A robot's forearm ends in a fork that carries the tilting hand and the gears driving it. From the wrist's centre in mm, x forward and y sideways: the forearm's flange is at x = -150, with an 84 spigot 4 long and six M6 screws on a 107 circle. The hand is 62 wide, tilts about y and sweeps back to x = -50. On both sides, gears 81, 51 and 17 across turn at y = 45 to 55 (the smallest at 44 to 56), centred at x = 0, -64 and -96, under removable covers. Bearings of 47 x 9 (y = 35 to 44) and 22 x 7 (y = 30 to 37) carry the first and last, already pressed on their shafts; a 16 pin, eccentric by 0.1 to set the teeth's play, carries the middle one. Two bevel wheels, 68 and 42 across, sit one within the other between the sides at x = -96 and enter from the flange. Torques reach 90 N m about x and 42 about y. It holds grease and gets splashed; yearly 1,000.

A fork with an inner room is sand-cast in A356, laid flat round one core. It is then milled from the collar and from both cheeks, where the gear pockets are cut. Aluminium keeps weight low at the end of the arm.

The fork is 65 mm wide and its root lies at x = -52, 2 mm behind the hand's sweep. The cored room is 52 x 78 mm and lets the bevel wheels in through the collar.

Each cheek is 11.5 mm thick between fork and gear pocket, enough for the 9 mm bearing. The bearing seats are sliding fits, since the shafts arrive with their bearings on. The pocket clears the large gear by 1.7 mm and leaves a rim 8 mm wide for M3 screws and two dowels.

At 8 N m the six M6 screws pull 6.7 kN each. With a friction of 0.12 the collar holds 6×6,700×0.12×0.0535 = 260 N m, against 90.

CAD program (CadQuery, mm):

```python
"""Wrist housing."""

import math
import cadquery as cq


def polar(radius, angle, about=(0, 0)):
    return about[0] + radius * math.cos(math.radians(angle)), about[1] + radius * math.sin(math.radians(angle))


def bolt_circle(diameter, count, first=0, about=(0, 0)):
    return [polar(diameter / 2, first + 360 * k / count, about) for k in range(count)]


def corners(u0, u1, v0, v1, r):
    """The discs of a rectangle with round corners."""
    return [(u0 + r, v0 + r, r), (u1 - r, v0 + r, r), (u1 - r, v1 - r, r), (u0 + r, v1 - r, r)]


def grown(discs, by):
    return [(u, v, r + by) for u, v, r in discs]


def centres(a, b, module=1):
    return module * (a + b) / 2


def easy_seat(outside):
    """The bore round a ring that slides in by hand: H6."""
    return outside + 0.008


STOCK = 3
PITCH = {3: 0.5, 4: 0.7, 5: 0.8, 6: 1, 8: 1.25, 10: 1.5, 12: 1.75, 16: 2, 20: 2.5, 24: 1.5}
B608_OUTSIDE = 22
WRIST_BACK = -150
COLLAR = 120
WRIST_PILOT = 84
WRIST_SCREWS = bolt_circle(107, 6, 30)
CHEEK_IN, CHEEK_FLOOR, CHEEK_FACE, FORK_ROOT = 32.5, 44, 57, -52
SIDE_WHEEL, SIDE_IDLER, SIDE_PINION = 78, 50, 14  # teeth
IDLER_THROW = 0.1
IDLER_AT = (-centres(SIDE_WHEEL, SIDE_IDLER), 0)
CROSS_AT = (IDLER_AT[0] - centres(SIDE_IDLER, SIDE_PINION), 0)
CHEEK = [(0, 0, 50), (*IDLER_AT, 36), (*CROSS_AT, 21), (*IDLER_AT, 36)]
CHEEK_RIM = 8
WRIST_COVER = 4
IDLER_SEAT_OUTSIDE, IDLER_SEAT_WIDTH = 16, 13
CHEEK_BEARING_OUTSIDE, CHEEK_BEARING_WIDTH = 47, 9
LEAD = 0.5


def belt_line(plane, discs):
    """Arcs and tangents round the discs."""
    pairs = list(zip(discs, [*discs[1:], discs[0]]))
    normals = [math.degrees(math.atan2(b[1] - a[1], b[0] - a[0]) - math.acos((a[2] - b[2]) / math.dist(a[:2], b[:2]))) for a, b in pairs]
    line = plane.moveTo(*polar(discs[0][2], normals[-1], discs[0]))
    for k, (a, b) in enumerate(pairs):
        turn = (normals[k] - normals[k - 1]) % 360
        line = line.threePointArc(polar(a[2], normals[k - 1] + turn / 2, a), polar(a[2], normals[k], a))
        line = line.lineTo(*polar(b[2], normals[k], b))
    return line.close()


def lofted(plane, sections):
    """A body through (level, discs) sections."""
    wires = [belt_line(cq.Workplane(plane).workplane(offset=level), discs).val() for level, discs in sections]
    return cq.Workplane(obj=cq.Solid.makeLoft(wires, True))


def revolved(points):
    """The (radius, z) section turned about z."""
    return cq.Workplane("XZ").polyline(points).close().revolve(360, (0, 0, 0), (0, 1, 0))


def bore_shape(d, depth):
    """One bore with a lead, from z = 0 downward."""
    r = d / 2
    return revolved([(0, -depth), (r, -depth), (r, -LEAD), (r + LEAD, 0), (0, 0)])


def hole_shape(d, depth, drill=None, deep=None):
    """One hole, from z = 0 downward; drill and deep: diameter and full depth of the drill that goes first."""
    step = [(drill / 2, -deep), (drill / 2, -depth)] if drill else []
    drill, deep = drill or d, deep or depth
    tip = drill / 2 / math.tan(math.radians(70))
    return revolved([(0, -deep - tip), *step, (d / 2, -depth), (d / 2, 0), (0, 0)])


def tapped_hole(d, depth):
    return hole_shape(d, depth, d - PITCH[d], depth + 3 * PITCH[d])


def placed(tool, plane, points):
    return plane.pushPoints(points).eachpoint(lambda loc: tool.val().moved(loc), True)


CHEEK_SCREWS = [polar(disc[2] - CHEEK_RIM / 2, angle, disc) for disc, angles in zip(CHEEK, ((-99, -33, 33, 99), (-110, 110), (-120, 120))) for angle in angles]
CHEEK_DOWELS, CHEEK_DOWEL = [polar(CHEEK[k][2] - CHEEK_RIM / 2, angle, CHEEK[k]) for k, angle in ((0, 0), (2, 180))], 3
CROSS_SEAT = 30

# collar and cheeks
piece = (
    cq.Workplane("XY")
    .polyline([
        (WRIST_BACK, 0), (WRIST_BACK, COLLAR / 2), (WRIST_BACK + 16, COLLAR / 2),
        (WRIST_BACK + 26, 50), (-60, 46), (-15, 42), (-15, 0),
    ])
    .close()
    .revolve(360, (0, 0, 0), (1, 0, 0))
    .union(belt_line(cq.Workplane("XZ"), CHEEK).extrude(CHEEK_FACE, both=True))
)

# fork
gap = corners(FORK_ROOT, 80, -CHEEK_IN, CHEEK_IN, 8)
piece = piece.cut(lofted("XY", [(-60, grown(gap, 1.2)), (0, gap), (60, grown(gap, 1.2))]))

# room
room = corners(-26, 26, -39, 39, 14)
room_start, room_end = WRIST_BACK - STOCK - 2, FORK_ROOT - 6
piece = piece.cut(
    lofted("YZ", [(room_start, room), (room_end, grown(room, -(room_end - room_start) * 0.01))])
    .faces(">X").edges().fillet(4)  # 4 clear of the bevel wheels
)

# tube pilot and collar screws
back = cq.Workplane(cq.Plane((WRIST_BACK, 0, 0), (0, 1, 0), (-1, 0, 0)))
piece = piece.cut(placed(bore_shape(WRIST_PILOT, 5), back, [(0, 0)]))
piece = piece.cut(placed(tapped_hole(6, 12), back, WRIST_SCREWS))

# right cheek, left cheek
for s in (-1, 1):
    face = cq.Workplane(cq.Plane((0, s * CHEEK_FACE, 0), (1, 0, 0), (0, s, 0)))
    floor = cq.Workplane(cq.Plane((0, s * CHEEK_FLOOR, 0), (1, 0, 0), (0, s, 0)))
    piece = (
        piece
        # gear pocket
        .cut(belt_line(floor, grown(CHEEK, -CHEEK_RIM)).extrude(CHEEK_FACE - CHEEK_FLOOR + 1))
        # tilt bearing seat and hub passage
        .cut(placed(bore_shape(easy_seat(CHEEK_BEARING_OUTSIDE), CHEEK_BEARING_WIDTH), floor, [(0, 0)]))
        .cut(floor.circle((CHEEK_BEARING_OUTSIDE - 5) / 2).extrude(CHEEK_IN - 1 - CHEEK_FLOOR))
        # cross shaft passage and bearing seat
        .cut(floor.moveTo(*CROSS_AT).circle(18 / 2).extrude(20 - CHEEK_FLOOR))
        .cut(placed(bore_shape(easy_seat(B608_OUTSIDE), CHEEK_FLOOR - CROSS_SEAT), floor, [CROSS_AT]))
        # idler pin
        .cut(placed(bore_shape(IDLER_SEAT_OUTSIDE, IDLER_SEAT_WIDTH), floor, [(IDLER_AT[0], IDLER_THROW)]))
        # dowels and cover screws
        .cut(placed(hole_shape(CHEEK_DOWEL, WRIST_COVER, CHEEK_DOWEL - 0.2, WRIST_COVER + 1), face, CHEEK_DOWELS))
        .cut(placed(tapped_hole(3, 8), face, CHEEK_SCREWS))
    )

# zero mark
front = cq.Workplane("YZ", origin=(CHEEK[0][2] + 1, 0, 0))
piece = piece.cut(placed(hole_shape(4, 1.5 + 1), front, [(-CHEEK_IN - 4, 0)]))

result = piece
```
